Rear half of a robot's torso: a cover that carries the controls. Origin on the floor between the wheels, +y to the rear, z up, in mm.

- It meets the front half at y = 20, on a smooth curve through about these half widths: 101 at z 860, 114 at 940, 141 at 1022, 151 at 1088, 158 at 1158. The neck above is round, radius 50 about (0, 20).
- It runs from the waist at z 860 to the head at z 1228.
- The arms' flats close its sides at x = ±146. Steel shoulder plates end there, y −2 to 56, z 1103 to 1147.
- Controls need a flat at y = 108, centred on x = 0: screen body 164 × 94 with a flange of 194 × 116, both centred at z 1084, M4 screws at 180 × 70; 22 mm buttons at z 1009 and 920; speaker 52 square at z 968, M3 screws at 42 × 42.
- M8 bolts with 13 mm heads, at x ±34 and ±72, z 1125, are reached from behind.
- 300 a year.

Controls with flat flanges must sit on a curved back. I form the half from ABS with a 3 mm wall and raise a flat pad out of it in the same pull.

The pad is 208 mm wide behind the screen and narrows to 84 mm at its foot, following the waist. Its sides slope by 15° and its edge is rounded to 8 mm, so the sheet can follow the tool. The body itself has 2° of draft.

The screen's opening doubles as the service door. At 168 × 98 mm it clears the screen's body by 2 mm all round. Its top edge is at z 1133 and its sides at x ±84, so the heads of all four bolts lie within it.

The sides are cut off flat just inside x = ±146, with an opening 108 mm high that clears the shoulder plates. The buttons get 22.3 mm holes, and 37 holes of 4 mm let the sound out. The upper edge stops 2 mm under the head.

The part in CadQuery (millimetres):

```python
"""Torso back."""

import math
import cadquery as cq

SIDES = (1, -1)
WALL = 3
DRAFT = 2
FOOT = 10  # each body runs this far past its parting, for the forming tool
TRIM = 0.09  # each trimmed edge stands back this much, for the bond line
SWELL = 0.1  # what is seated on a formed wall allows this much for its thickness
SEAM_Y = 20  # parting of skirt, torso and head
WAIST_Z = 860
COLLAR_Z = 1228
COLLAR_GAP = 2
# height, half width, back, fullness
TORSO = [
    (825, 103, 114, 2.6),
    (860, 101, 107, 2.6),
    (895, 102, 102, 2.6),
    (940, 114, 100, 2.8),
    (985, 131, 101, 3),
    (1022, 141, 102, 3.4),
    (1055, 146, 103, 3.8),  # ridge of the chest
    (1088, 151, 103, 4),
    (1125, 153, 101, 4),
    (1158, 158, 94, 3.6),
    (1177, 160, 82, 2.8),
    (1186, 128, 76, 2.3),  # slope of the shoulders
    (1193, 84, 72, 2.1),
    (1198, 56, 70, 2),
    (1207, 50, 70, 2),  # neck
    (1222, 50, 70, 2),
    (1250, 50, 70, 2),
]
ARM_FLAT_X = 146
ARM_PLAY = 0.2
ARMHOLE_X = ARM_FLAT_X - ARM_PLAY
ARMHOLE, ARMHOLE_Y, ARMHOLE_Z = (108, 80), 22.5, 1120  # the opening behind each arm
PAD_EDGE, BACK_PAD_DRAFT, BACK_PAD_DEEP, BACK_PAD_Y = 8, 15, 32, 108
BACK_PAD = [(104, 1150), (-104, 1150), (-104, 1018), (-42, 898), (42, 898), (104, 1018)]
PAD_CORNER = 22
SCREEN_Z = 1084
SCREEN_BODY = (164, 94, 20)
SCREEN_SCREWS = (180, 70)
STOP_Z = 920
POWER_Z = 1009
BUTTON_HOLE = 22.3
SPEAKER_Z = 968
SPEAKER_PITCH = 42
GRILLE_D = 4
GRILLE_PITCH = 6.5
CLEAR = {3: 3.4, 4: 4.5}  # clearance holes

GRILLE = [
    ((i + j / 2) * GRILLE_PITCH, j * GRILLE_PITCH * math.sqrt(3) / 2)
    for j in range(-3, 4)
    for i in range(-3, 4)
    if abs(i + j) <= 3
]


def glide(rows, steps):
    """Rows on the smooth curve that the given rows steer, from the first to the last."""
    past = lambda a, b: tuple(2 * u - v for u, v in zip(a, b))
    steer, out = [past(rows[0], rows[1]), *rows, past(rows[-1], rows[-2])], []
    for k in range(len(rows) - 1):
        for t in (i / steps for i in range(steps + (k == len(rows) - 2))):
            weights = ((1 - t) ** 3, 3 * t**3 - 6 * t * t + 4, -3 * t**3 + 3 * t * t + 3 * t + 1, t**3)
            out.append(tuple(sum(w * v for w, v in zip(weights, column)) / 6 for column in zip(*steer[k : k + 4])))
    return out


def arch(half, depth, fullness, count):
    """Even steps over half a section, foot to foot: across it as 1 to -1, and the height. Fullness: 2 an ellipse, 5 nearly square."""
    fine = [(1, -FOOT)]
    for k in range(401):
        t = k * math.pi / 400
        across = math.copysign(abs(math.cos(t)) ** (2 / fullness), math.cos(t))
        fine.append((across, depth * abs(math.sin(t)) ** (2 / fullness)))
    fine.append((-1, -FOOT))

    run = [0]
    for a, b in zip(fine, fine[1:]):
        run.append(run[-1] + math.hypot(half * (b[0] - a[0]), b[1] - a[1]))

    points = [fine[0]]
    for k in range(1, count):
        s = run[-1] * k / count
        i = sum(r <= s for r in run) - 1
        part = (s - run[i]) / (run[i + 1] - run[i])
        points.append(tuple(u + (v - u) * part for u, v in zip(fine[i], fine[i + 1])))
    return [*points, fine[-1]]


def way(line, k):
    """The direction of a row of points at its k-th."""
    steps = [(line[i + 1] - line[i]).normalized() for i in (k - 1, k) if 0 <= i < len(line) - 1]
    return sum(steps, cq.Vector(0, 0, 0)).normalized()


def half_body(wall, count=30):
    """The drafted back half of the torso; with wall, the room inside it."""
    pull = cq.Vector(0, 1, 0)
    rows = glide(TORSO, 3)
    edges = [[cq.Vector(s * row[1], SEAM_Y, row[0]) for row in rows] for s in SIDES]
    slope = math.tan(math.radians(DRAFT)) / 2

    lines = []
    for k, (z, half, back, fullness) in enumerate(rows):
        out_a, out_b = pull.cross(way(edges[0], k)), way(edges[1], k).cross(pull)
        lines.append(
            [
                cq.Vector(half * c, SEAM_Y + h, z) - (out_a * (1 + c) + out_b * (1 - c)) * (h * slope)
                for c, h in arch(half, back - SEAM_Y, fullness, count)
            ]
        )

    if wall:
        columns = list(zip(*lines))
        lines = [
            [p + way(columns[i], k).cross(way(line, i)).normalized() * wall for i, p in enumerate(line)]
            for k, line in enumerate(lines)
        ]

    # flat ends
    for k in (0, -1):
        level = sum(p.z for p in lines[k]) / (count + 1)
        lines[k] = [cq.Vector(p.x, p.y, level) for p in lines[k]]

    wires = []
    for line in lines:
        section = cq.Edge.makeSpline(line, parameters=list(range(count + 1)))
        closing = cq.Edge.makeLine(section.endPoint(), section.startPoint())
        wires.append(cq.Wire.assembleEdges([section, closing]))
    return cq.Workplane(obj=cq.Solid.makeLoft(wires))


def pad(wall):
    """The raised flat on the torso's back, with rounded edges and sloping sides."""
    inset = wall * math.tan(math.radians(45 - BACK_PAD_DRAFT / 2))
    return (
        cq.Workplane("XZ", origin=(0, BACK_PAD_Y - max(wall, SWELL), 0))
        .polyline(BACK_PAD)
        .close()
        .offset2D(-PAD_CORNER)
        .offset2D(PAD_CORNER - inset)
        .extrude(BACK_PAD_DEEP, taper=-BACK_PAD_DRAFT)
        .faces(">Y")
        .edges()
        .fillet(PAD_EDGE - wall)
    )


def torso_body(wall=0):
    return half_body(wall).union(pad(wall))


def drill(z, d, points):
    """Holes through the flat on the torso's back, about its middle at height z."""
    return (
        cq.Workplane("XZ", origin=(0, BACK_PAD_Y + 3 * WALL, z))
        .pushPoints(points)
        .circle(d / 2)
        .extrude(6 * WALL)
    )


def grid(across, along):
    return [(i * across / 2, j * along / 2) for i in SIDES for j in SIDES]


# One wall of the half body, trimmed at its parting and its ends
bottom, top = WAIST_Z + TRIM, COLLAR_Z - COLLAR_GAP - TRIM
room = cq.Workplane("XY", origin=(0, SEAM_Y + TRIM, bottom)).box(
    2 * (ARMHOLE_X - TRIM), 500, top - bottom, centered=(True, False, False)
)
torso = torso_body().intersect(room).cut(torso_body(WALL))

# The openings in the torso's sides
armhole = (
    cq.Workplane("YZ", origin=(ARMHOLE_X, ARMHOLE_Y, ARMHOLE_Z))
    .slot2D(*ARMHOLE, 90)
    .extrude(-2 * WALL)
)
torso = torso.cut(armhole).cut(armhole.mirror("YZ"))

screen_window = (
    cq.Workplane("XY", origin=(0, BACK_PAD_Y, SCREEN_Z))
    .box(SCREEN_BODY[0] + 4, 4 * WALL, SCREEN_BODY[1] + 4)
    .edges("|Y")
    .fillet(4)
)
torso = (
    torso.cut(screen_window)
    .cut(drill(SCREEN_Z, CLEAR[4], grid(*SCREEN_SCREWS)))
    .cut(drill(SPEAKER_Z, CLEAR[3], grid(SPEAKER_PITCH, SPEAKER_PITCH)))
    .cut(drill(SPEAKER_Z, GRILLE_D, GRILLE))
    .cut(drill(POWER_Z, BUTTON_HOLE, [(0, 0)]))
    .cut(drill(STOP_Z, BUTTON_HOLE, [(0, 0)]))
)

result = torso
```
